- Holds one flight battery while it charges. Four are stacked 62 apart; 800 a year. A small mould is affordable.
- Datum: the pack's connector face when home, x toward the mouth; y (to the left, looking in at the mouth), z (up) from the pack's middle, in mm.
- Pack: 150 x 76 x 50, 0.7 kg, its connector face chamfered 2 all round. Key groove underneath at y 20, 5 wide and 3.5 deep. Flank dimples at x 102, z 14.
- A robot slides it in, up to 1.5 off line, pushing 100 N, 140 N at peak. Press-in ball plungers, 5 x 12, hold it.
- Rack: side walls at y ±52, screws at x 8 and 102; front plate at x 117.
- Charger board at x -16: holes 74 x 40 apart.
- Its plug, 29.6 x 9.6 and floating 1 each way, passes the back; flange 52 x 16, screws at y ±21.
- Cooling air crosses from side to side.
- It must not feed a flame.

With posts, ribs and lead-ins on every side and 800 a year, this is a moulding. Flame-retardant PC-ABS suits the battery. Walls are 2.5 mm with 0.6° of draft, which thins the back to 2 mm at its top; the lead-in thins the floor to 1 mm and the sides to 1.3 mm at the mouth's lip. The strap is 2.4 mm thick at the lip and 3.9 mm behind its slope, where it may show a slight sink mark.

It is a tray, 126 mm long, open on top but for a strap over the first 11 mm at the mouth. Leaving off the rest of the roof keeps 9.5 mm of air between a pack and the tray above it at the 62 mm pitch; over the strap 5 mm remain.

- *Entry:* 0.6 mm play a side, and a mouth that widens 1.2 mm more a side and 1.5 mm above and below over 8 mm, catches the robot's error all round. Without the strap nothing would guide the pack from above: 1.5 mm high, it would be 0.5 mm beyond the plug's float of 1 mm. The strap's sloped underside presses it down to 0.6 mm, well before it meets the plug. That asks 0.9 mm of give from the robot, less than the 1.5 mm by which the floor lifts a low pack. To keep a pack that comes 1.5 mm high or low off the front plate's cut edges, the rack's designer is asked for openings that reach 2 mm above and below the pack's home position, which leaves 0.5 mm. The strap costs the mould one more slide, drawn out of the mouth.
- *Position:* two ribs stop the pack, so the connector does not take the push. A 3 mm key rib admits it upright only. Bosses for the plungers are reamed to 4.95 mm after moulding, for a press fit.
- *Plug:* its window leaves 1.2 mm all round for float, and its flange bears on the inside of the back wall.
- *Air:* windows of 70 x 34 mm in both sides wash the pack's flanks.
- *Mounting:* posts for tapping screws reach the rack's walls and the charger board. Slides at the sides and the back form them.

The model, in CadQuery:

```python
"""Bay. x runs from the mouth to the back here, and the brief's datum lies at x = 560."""

import math
import cadquery as cq

SIDES = (-1, 1)  # near, far
PX = (1, 0, 0)
PACK, PACK_X = (150, 76, 50), 245
BAY_X = 444
BAY_W = 52
BAY_STROKE = 165
BAY_SCREWS = (458, 552)
BAY_END = 570
BAY_WALL, BAY_DRAFT, BAY_PLAY, BAY_LEAD = 2.5, 0.6, 0.6, (8, 1.5)
BAY_STRAP = (11, 4.5)  # over the mouth: its length, and how far its top stands above the pack
BAY_INSIDE_R, BAY_OUTSIDE_R, BAY_FLARE = 0.5 * BAY_WALL, 1.5 * BAY_WALL, 1.2  # its corners, and how much wider its mouth is a side
BAY_STOP_X, BAY_STOPS, BAY_KEY_Y, BAY_KEY = PACK_X + BAY_STROKE + PACK[0], (-30, 30), 20, 3  # two ribs stop the pack, and one lets it in upright only
DETENT, DETENT_W, DETENT_LENGTH, DETENT_SEAT = (458, 14), 38.35, 12, 4.95  # two ball plungers, pressed in against a gauge, centre the pack and hold it with about 20 N
PLUG = (29.6, 9.6)
PLUG_SCREWS = (-21, 21)
CHARGER_HOLES = [(u, v) for u in (-37, 37) for v in (-20, 20)]
CHARGER_X = 576
RACK_INLET = (506, 318)


def tan(degrees):
    return math.tan(math.radians(degrees))


def cone(place, top, bottom, depth):
    """A cone down from a place, which is a point and the direction that is up there. top, bottom: its radii."""
    point, up = place
    return cq.Solid.makeCone(top, bottom, depth, cq.Vector(*point), cq.Vector(*up) * -1)


def bore(part, places, diameter, depth):
    """The part with holes down from each place."""
    for point, up in places:
        part = part.cut(cq.Solid.makeCylinder(diameter / 2, depth, cq.Vector(*point), cq.Vector(*up) * -1))
    return part


def block(x, y, z):
    """A box between pairs of coordinates."""
    return (
        cq.Workplane("XY")
        .box(abs(x[1] - x[0]), abs(y[1] - y[0]), abs(z[1] - z[0]))
        .translate((sum(x) / 2, sum(y) / 2, sum(z) / 2))
    )


def drafted(x, y, floor, height, draft):
    """A block up from the floor, whose four sides lean outward by the draft."""
    length, width, growth = x[1] - x[0], y[1] - y[0], 2 * height * tan(draft)
    return (
        cq.Workplane("XY", origin=(sum(x) / 2, sum(y) / 2, floor))
        .rect(length, width)
        .workplane(offset=height)
        .rect(length + growth, width + growth)
        .loft(ruled=True)
    )


def side(s, x, z, w):
    """A place on side s, facing outward."""
    return (x, s * w, z), (0, s, 0)


def bay_section(half, floor, top, radius):
    """A U across the bay, with drafted sides. radius: of its lower corners."""
    flare = (top - floor) * tan(BAY_DRAFT)
    points = [(-half, floor), (half, floor), (half + flare, top), (-half - flare, top), (-half, floor)]
    return cq.Sketch().polygon(points).vertices("<Y").fillet(radius).reset()


def bay_room(spare):
    """The pack's room in its bay, less the ribs, with the lead-in. spare: how far it runs on past the mouth and the top."""
    wide, high, back, throat = PACK[1] / 2 + BAY_PLAY, PACK[2] / 2, BAY_END - BAY_WALL, BAY_X + BAY_LEAD[0]
    mouth = bay_section(wide + BAY_FLARE, -high - BAY_LEAD[1], high + spare, BAY_INSIDE_R + BAY_FLARE)
    inner = bay_section(wide, -high, high + spare, BAY_INSIDE_R)

    room = drafted((BAY_X, back), (-wide, wide), -high, PACK[2] + spare, BAY_DRAFT)
    room = room.cut(block((BAY_X - 2, throat), (-PACK[1], PACK[1]), (-high - 1, high + spare + 1)))
    for y in BAY_STOPS:
        rib = (y - BAY_WALL / 2, y + BAY_WALL / 2)
        room = room.cut(drafted((BAY_STOP_X, back + 1.5), rib, -high, PACK[2] - 10, -BAY_DRAFT))
    room = room.cut(block((throat, back + 1), (BAY_KEY_Y - 1, BAY_KEY_Y + 1), (-high, BAY_KEY - high)))

    def is_corner(edge):
        """Whether an edge lies round the floor or the back, but not at the throat or the top."""
        c = edge.Center()
        return (c.z < -high + 0.01 or c.x > back - 0.01) and c.x > throat + 0.01 and c.z < high + spare - 0.01

    room = room.edges().filter(is_corner).fillet(BAY_INSIDE_R)
    front = cq.Workplane("YZ", origin=(BAY_X, 0, 0))
    lead = front.placeSketch(mouth, inner.moved(cq.Location((0, 0, BAY_LEAD[0])))).loft(ruled=True)
    run = cq.Workplane("YZ", origin=(BAY_X, 0, 0)).placeSketch(mouth).extrude(-spare)
    return room.union(lead).union(run)


BAY_DETENTS = [side(s, *DETENT, DETENT_W + DETENT_LENGTH) for s in SIDES]


def bay_moulding():
    """A tray, open behind the strap over its mouth, z from its pack's middle. The plug is screwed to its back wall."""
    wide, high, back = PACK[1] / 2 + BAY_PLAY + BAY_WALL, PACK[2] / 2, BAY_END - BAY_WALL
    bay = (
        cq.Workplane("YZ", origin=(BAY_X, 0, 0))
        .placeSketch(bay_section(wide, -high - BAY_WALL, high, BAY_OUTSIDE_R))
        .extrude(BAY_END - BAY_X)
        .faces(">X")
        .edges("not >Z")
        .fillet(BAY_OUTSIDE_R)
    )
    posts = ([side(s, x, 0, BAY_W - 0.2) for s in SIDES for x in BAY_SCREWS],
             [*(((CHARGER_X, y, z), PX) for y, z in CHARGER_HOLES), *(((CHARGER_X - 1, y, 0), PX) for y in PLUG_SCREWS)])
    for places, r, length in ((posts[0], 3.25, BAY_W - wide + 1), (posts[1], 3.25, CHARGER_X - back), (BAY_DETENTS, 5, DETENT_LENGTH - 1)):
        for place in places:
            bay = bay.union(cone(place, r, r + length * tan(1), length))

    start, end, low, top = BAY_X, BAY_X + BAY_STRAP[0], high + BAY_PLAY, high + BAY_STRAP[1]
    bay = bay.union(block((start, end), (-wide - BAY_FLARE, wide + BAY_FLARE), (high - 3, top)))  # the room leaves the strap's two legs of this
    bay = bay.cut(bay_room(10))
    strap = (  # the strap presses a high pack down to within the plug's float
        cq.Workplane("XZ")
        .polyline([(start, low + BAY_LEAD[1]), (start + BAY_LEAD[0], low), (end, low), (end, top), (start, top)])
        .close()
        .extrude(wide, both=True)
    )
    bay = bay.union(strap)

    for place in posts[0] + posts[1]:  # pilot holes for 2.9 tapping screws
        bay = bay.cut(cone(place, 1.22, 1.08, 14))
    for place in BAY_DETENTS:
        bay = bay.cut(cone(place, 2.05, 1.9, 14))

    inlet = (  # the cooling air washes the pack's flanks
        cq.Workplane("XY")
        .box(70, 2 * BAY_W, 34)
        .edges("|Y")
        .fillet(6)
        .translate((RACK_INLET[0], 0, 0))
    )
    plug = (
        cq.Workplane("XY")
        .box(BAY_WALL + 1, PLUG[0] + 2.4, PLUG[1] + 2.4)
        .edges("|X")
        .fillet(1)
        .translate((BAY_END - (BAY_WALL + 1) / 2, 0, 0))
    )
    return bay.cut(inlet).cut(plug)


result = bore(bay_moulding(), BAY_DETENTS, DETENT_SEAT, DETENT_LENGTH + 1)
```
